- Moving half of a burette's selector valve. It joins the cylinder to the delivery port, or a quarter turn on to the bottle port, and shuts both midway.
- Datum: the flat PTFE seat above it. Three ways, 1.5 mm wide, open there: one on the axis and one 5 mm to each side. The outer two slant, so their mouths are 2.1 mm long radially.
- A spindle's flat flange lies 5 mm below the seat and pushes up with 350 N.
- Two 2 mm pins stand 2 mm out of the flange on a radius of 5.8 mm, at 150° and 300° from the delivery way, counter-clockwise seen from above with the valve set to deliver. From there it turns the same way to the bottle port.
- The surrounding bore is 17 mm.
- 2 bar; acids, alkalis, silver nitrate, ethanol.
- 1,500 a year.

It must stay flat under 350 N, slide on PTFE and survive the titrants. PEEK does all three, where a second PTFE face would creep along with the first. I turn it from rod, mill the grooves and lap the face.

Two grooves, 1.5 mm wide and 1 mm deep, run from the centre out to 5.75 mm, at right angles. One meets the delivery way. After 90° the other meets the bottle's way on the far side. At 45° almost 2 mm of plain face lies between groove and port, so both are shut.

The body is 16.7 mm in diameter, and a chamfer cuts the sealing face to 15.2 mm. Less the grooves that is about 165 mm², so 350 N gives 2.1 MPa, ten times the liquid's pressure.

The pin holes are 2.1 mm wide and 2.5 mm deep, which leaves 2.5 mm under the sealing face; neither lies under a groove. As the pins aren't opposite, the rotor goes on one way only.

CAD program (FreeCAD, mm):

```python
"""Rotor. The origin is on the axis at the spindle's flange, 5 mm below the seat; z points up to the seat and x to the delivery way."""

from math import cos, radians, sin

import FreeCAD as App
import Part
from FreeCAD import Vector

WAY = 1.5
ROTOR_R = 8.35
ROTOR_FACE = 7.6
ROTOR_H = 5
WAY_R = 5


def polar(r, angle, z=0):
    return Vector(r * cos(radians(angle)), r * sin(radians(angle)), z)


ROTOR_PINS = [polar(5.8, a) for a in (150, 300)]  # not opposite, so that the rotor fits one way only


def grooves(z, depth):
    """Two round-ended grooves from the centre, along +x and +y."""
    w = WAY / 2
    outline = [
        Part.LineSegment(Vector(0, -w, z), Vector(WAY_R, -w, z)),
        Part.Arc(Vector(WAY_R, -w, z), Vector(WAY_R + w, 0, z), Vector(WAY_R, w, z)),
        Part.LineSegment(Vector(WAY_R, w, z), Vector(w, w, z)),
        Part.LineSegment(Vector(w, w, z), Vector(w, WAY_R, z)),
        Part.Arc(Vector(w, WAY_R, z), Vector(0, WAY_R + w, z), Vector(-w, WAY_R, z)),
        Part.LineSegment(Vector(-w, WAY_R, z), Vector(-w, 0, z)),
        Part.Arc(Vector(-w, 0, z), polar(w, 225, z), Vector(0, -w, z)),
    ]
    face = Part.Face(Part.Wire([g.toShape() for g in outline]))
    return face.extrude(Vector(0, 0, depth))


# one groove meets the delivery port; a quarter turn on, the other meets the suction port
rotor = Part.makeCylinder(ROTOR_R, ROTOR_H)
rim = [e for e in rotor.Edges if e.CenterOfMass.z > ROTOR_H - 0.01]
rotor = rotor.makeChamfer(ROTOR_R - ROTOR_FACE, rim)
rotor = rotor.cut(grooves(ROTOR_H - 1, 1))
for pin in ROTOR_PINS:
    rotor = rotor.cut(Part.makeCylinder(1.05, 2.5, pin))

result = rotor.removeSplitter()
Part.show(result)
```
